A cart's suspension carrier slides on four upright columns, each with a coil spring round it. This part hangs under the carrier's plate and holds the spring's lower end. Datum: the column's axis and the plate's underside. The spring is 94 outside and 125 long as fitted, with its top 32.5 above the datum; it passes through a hole in the plate that we cut to suit you. It stands on a disc 12.7 thick, also cut to suit, which closes the part's lower end and carries the column's guide. Through that disc come up to 4.3 kN from the spring and 1.5 kN m from the column. The steering gear sweeps past at a radius of 300.5 about an axis 360.7 away. Rain and wash water run in from above. 480 a year.

The steering gear leaves a radius of 60 round the column, and the spring takes 47 of it. A standard tube of 114.3 x 6.35 fits between: the spring has 3.8 mm of air all round, and the gear passes 3 mm away. In S355 it welds readily to plate and disc.

The length follows from the spring: 125 + 12.7 - 32.5 = 105.2. Both ends are plain saw cuts.

The column's 1.5 kN m bends the tube. With a section modulus of about 49 cm³ where the drains are drilled, that is 31 MPa, so the wall needs no stiffening.

Water would stand on the disc and rust the spring. One cross drilling of 10 mm makes two drains. It is centred 15.7 above the lower end, so the holes reach 2 mm below the disc's upper face and leave no puddle.

CAD program (build123d, mm):

```python
"""Spring cup. It stands on z = 0 with its lower end, about the column's axis; the plate's underside is at z = 105.2."""

from build123d import *

T13 = 12.7
T25 = 25.4
DECK_Z = 530
UNDER = DECK_Z - T13
DRAIN_D = 10
TABLE_Z = 362
TABLE_TOP = TABLE_Z + T25
SLEW_H = 56
RING_SEAT = 2
SLEW_Z0 = TABLE_TOP - RING_SEAT
CARRIER_Z = SLEW_Z0 + SLEW_H - RING_SEAT
SPRING_D = 94
SPRING_L = 125
SEAT_Z, COLUMN_HEAD = UNDER - T25, (SPRING_D, 14)
LEVEL_RING = (22, SPRING_D, 3)
COLUMN_TOP = SEAT_Z - 2 * LEVEL_RING[2]
SPRING_TOP = COLUMN_TOP - COLUMN_HEAD[1]
CUP_D, CUP_WALL, CUP_FLOOR_Z = 114.3, 6.35, SPRING_TOP - SPRING_L - T13
CUP_L = CARRIER_Z - CUP_FLOOR_Z
CUP_DRAIN_Z = T13 + 3  # two holes in a cup's wall reach down to its floor
UP, DOWN = (Align.CENTER, Align.CENTER, Align.MIN), (Align.CENTER, Align.CENTER, Align.MAX)


def rod(d, z0, z1, at=(0, 0), mode=Mode.ADD):
    with Locations((*at, min(z0, z1))):
        Cylinder(d / 2, abs(z1 - z0), align=UP, mode=mode)


def holes(points, d, depth, face=Location(), z=0):
    """Holes that go down from height z on a face."""
    with Locations(*[face * Pos(x, y, z) for x, y in points]):
        Cylinder(d / 2, depth, align=DOWN, mode=Mode.SUBTRACT)


SIDE_FACE = Rot(90, 0, 0)  # faces -y, so that holes run along y

with BuildPart() as cup:
    rod(CUP_D, 0, CUP_L)
    rod(CUP_D - 2 * CUP_WALL, 0, CUP_L, mode=Mode.SUBTRACT)
    holes([(0, CUP_DRAIN_Z)], DRAIN_D, CUP_D, SIDE_FACE, CUP_D / 2)

result = cup.part
```
